- Back plate of a machine's electrical cabinet; also its wall toward a wet bay.
- Datum: u from the middle, z from the floor.
- Two cross bars 970 mm long hold it by M6 at u = ±300, z = 838 and 1778.5. A roof lies at z = 1798.5.
- Sixteen drives at 52.5 mm pitch, z = 1320; two inverters at u = ±78.75, z = 1644. Each has one M4 above and one below, 208 mm apart on an inverter, 138 on the first and last drive and 156 on the others.
- Rail at z = 1030 and trunking at 900, 1160 and 1470: M4 at u = ±360. Upright trunking: M4 at u = ±450, z = 900 and 1470.
- Two circuit boards round u = ±297.5, z = 1578, on six M4 posts each: 0 and ±119 mm across, 18 below and 34 above.
- Side fillers: M4 at u = ±470, z = 870 and 1730.
- Cable grommets for 60 mm holes in 3 mm sheet at u = ±440, z = 1660.
- About 30 kg of units, which need a common earth.
- 120 a year.

The drives' cases should earth through their backs, so the plate stays bare metal. Galvanised sheet gives that without paint to scrape off, and doesn't rust beside a wet bay.

It is laser cut flat, 960 x 977.5 mm, which covers both cross bars and stays 3 mm under the roof. The grommets ask for 3 mm. That also gives an M4 thread four pitches and M6 three, so everything screws straight into the plate. There is no need for nuts, which nobody could reach from behind.

There are 64 M4 threads. The laser cuts the holes and they are tapped in a jig. One M6 thread at the edge takes the earth bolt.

Plate and units come to about 52 kg, or some 130 N on each of the four M6 screws. They pass 6.6 mm holes. The two 60 mm cable holes leave 10 mm of sheet to the side edges.

CAD program (CadQuery, mm):

```python
"""Cabinet plate. x is the brief's u and y its z, up from the floor; the units stand on the face at z = 0."""

import cadquery as cq

CLEAR = {3: 3.4, 4: 4.5, 5: 5.5, 6: 6.6, 8: 9, 10: 11, 12: 13.5, 16: 17.5}  # clearance holes
WIDTH = 1100
HEIGHT = 1800
SIDE = WIDTH / 2
SKIRT = 60  # lower edge of the covers
WAIST = 860  # the seam all round
SHEET = 1.5
GAP = 4  # between two covers
LOWER = (SKIRT, WAIST - GAP / 2)  # the two rows of covers
UPPER = (WAIST + GAP / 2, HEIGHT - SHEET)
COVER_T = 25
TUBE = 40
FRAME_X = SIDE - COVER_T - TUBE / 2
INNER = FRAME_X - TUBE / 2
WAIST_Z = (LOWER[1] - 100, LOWER[1])
TOP_Z = (UPPER[1] - TUBE, UPPER[1])
BAR_FACE_HOLES = (-300, -40, 40, 300)  # level M6 holes of a cross bar; the plate uses the outer two
FLOOR_W = 2 * INNER - 10
CASE_T = 2
PLATE_T = 3
MODULE = 17.5  # poles, plugs and the trunking's slots share one pitch
MODULES = 48
ROW_U = [MODULE * (k - (MODULES - 1) / 2) for k in range(MODULES)]
DIN_Z = 1030
DRIVE_Z = 1320
INVERTER_Z = 1644
DIN_SCREW_U = (-360, 360)
RISER_W = 60
TRUNK_Z = (1470, 1160, 900)
RISER_U = (MODULES * MODULE + RISER_W) / 2
DRIVE_AT = [(u, DRIVE_Z) for u in ROW_U[1::3]]
PLATE_UNITS = {  # size, and places on the cabinet's plate
    "Spindle inverter": ((150, 220, 232), [(ROW_U[k], INVERTER_Z) for k in (19, 28)]),
    "Stepper drive": ((48, 150, 98), DRIVE_AT[::15]),
    "Servo drive": ((40, 168, 170), DRIVE_AT[1:2] + DRIVE_AT[10:15]),
    "Joint drive": ((40, 168, 135), DRIVE_AT[2:10])}
BOARD_AT = (17 * MODULE, 1578)
BOARD_POSTS = ((-119, 0, 119), (-18, 34))
PLATE_WAY = (RISER_U - 10, 1660)
PLATE_EARTH_AT = (-RISER_U - 20, 1560)
FILLER_SCREWS = (FLOOR_W / 2 - 10, (870, 1730))
GROMMETS = {"Large grommet": (60, 52, PLATE_T), "Small grommet": (26, 20, CASE_T)}  # hole, bore and sheet


def span(size, middle=0):
    return (middle - size / 2, middle + size / 2)


def mid(limits):
    return sum(limits) / 2


def length(limits):
    return abs(limits[1] - limits[0])


def grid(xs, ys):
    """Every point of the given rows; a single number is one row."""
    xs, ys = (v if isinstance(v, (tuple, list)) else (v,) for v in (xs, ys))
    return [(x, y) for x in xs for y in ys]


def unit_screws(size, at=(0, 0)):
    return grid(at[0], span(size[1] - 12, at[1]))


PLATE_Y = (WAIST_Z[1] - TUBE, TOP_Z[1] - 3)

result = (
    cq.Workplane("XY")
    .moveTo(0, mid(PLATE_Y))
    .rect(FLOOR_W, length(PLATE_Y))
    .extrude(-PLATE_T)
    .edges("|Z")
    .fillet(5)
    .pushPoints(grid(BAR_FACE_HOLES[::3], (WAIST_Z[1] - TUBE / 2, mid(TOP_Z))))
    .hole(CLEAR[6])
    .pushPoints([p for size, places in PLATE_UNITS.values() for at in places for p in unit_screws(size, at)])
    .hole(4)
    .pushPoints(grid(DIN_SCREW_U, (DIN_Z, *TRUNK_Z)) + grid(span(2 * RISER_U), TRUNK_Z[::2]))
    .hole(4)
    .pushPoints([(u + x, BOARD_AT[1] + y) for u in span(2 * BOARD_AT[0]) for x, y in grid(*BOARD_POSTS)])
    .hole(4)
    .pushPoints([PLATE_EARTH_AT])
    .hole(6)
    .pushPoints(grid(span(2 * FILLER_SCREWS[0]), FILLER_SCREWS[1]))
    .hole(4)
    .pushPoints(grid(span(2 * PLATE_WAY[0]), PLATE_WAY[1]))
    .hole(GROMMETS["Large grommet"][0])
)
```
